Glass tiles, 10 x 10 x 4 mm, slide down by their own weight to a pick-up point. This part is the slide for eight colours.

- Slope 30°; eight lanes at 20 mm pitch; at least 30 tiles in each, with a loose 45 mm pusher behind them.
- Tiles must not turn, jam or climb over each other at the lower end, where a flat cover lies on top.
- The next guide begins 2.1 mm above the plane of this part's underside. Tiles may step down onto it, but not up.
- Four of these stand side by side at 160 mm pitch, from 10 to 30 °C.
- Supports underneath have M3 threads at x = -60, 110 mm up from the lower end, and x = 60, 360 mm up.
- The cover is fixed at x = ±60, 12 mm up.
- 160 a year.

Tiles must slide at 30° without help, so the lanes are acetal, which is slippery and does not chip glass. Eight straight grooves in a sheet suit a router with a vacuum table.

Each groove is 10.6 mm wide, so a tile has 0.3 mm a side and cannot turn. It is 5.5 mm deep in an 8 mm sheet, which leaves a 2.5 mm floor, so tiles step down 0.4 mm onto the next guide. Under the cover there is 1.5 mm above a tile, too little for another to climb on. The lanes are 400 mm long: 45 for the pusher and room for 35 tiles.

The 9.4 mm ridges between lanes carry all the screws. Holes of 4 mm over M3 let the sheet grow. It is 159.6 mm wide, because 20 K widens acetal by about 0.35 mm and neighbours must not push. The cover's tapping screws cut into 2.3 mm holes.

The part in build123d (millimetres):

```python
"""Feeder bank."""

from build123d import *

LANES = 8
LANE_PITCH = 20
LANE_W = 10.6
LANE_DEPTH = 5.5
BANK_L = 400
BANK_T = 8
BANK_SCREW_X = 60
BANK_PITCH = LANES * LANE_PITCH
BANK_W = BANK_PITCH - 0.4
LANE_COVER_SCREW = 12
LANE_COVER_PILOT = 2.3
STANDS = {"Low stand": 90, "High stand": 340}
STAND_HOLE = 20
X, Y, Z = Vector(1, 0, 0), Vector(0, 1, 0), Vector(0, 0, 1)
UNDER = (Align.CENTER, Align.CENTER, Align.MAX)
CUT = Mode.SUBTRACT
BOTH = (-1, 1)


def at(origin, z=Z, x=None):
    """A place whose z axis points along z."""
    return Location(Plane(origin, x_dir=x or (Y if abs(z.X) > 0.9 else X), z_dir=z))


def block(xs, ys, zs, mode=Mode.ADD):
    with Locations(tuple(sum(span) / 2 for span in (xs, ys, zs))):
        Box(*(abs(b - a) for a, b in (xs, ys, zs)), mode=mode)


def drill(spots, out, d, depth, point=False):
    """Holes in a face that looks along out; point adds the 118 degree tip."""
    with Locations(*[at(spot, out) for spot in spots]):
        Cylinder(d / 2, depth, align=UNDER, mode=CUT)
        if point:
            with Locations((0, 0, -depth)):
                Cone(0, d / 2, 0.3 * d, align=UNDER, mode=CUT)


BANK_SCREWS = [(k * BANK_SCREW_X, along + STAND_HOLE) for k, along in zip(BOTH, STANDS.values())]
LANE_COVER_SCREWS = [(k * BANK_SCREW_X, LANE_COVER_SCREW) for k in BOTH]

with BuildPart() as bank:
    block((-BANK_W / 2, BANK_W / 2), (0, BANK_L), (0, BANK_T))
    with Locations((0, BANK_L / 2, BANK_T)), GridLocations(LANE_PITCH, 0, LANES, 1):
        Box(LANE_W, BANK_L, LANE_DEPTH, align=UNDER, mode=CUT)
    drill([(x, y, BANK_T) for x, y in BANK_SCREWS], Z, 4, BANK_T)
    drill([(x, y, BANK_T) for x, y in LANE_COVER_SCREWS], Z, LANE_COVER_PILOT, BANK_T)

result = bank.part
```
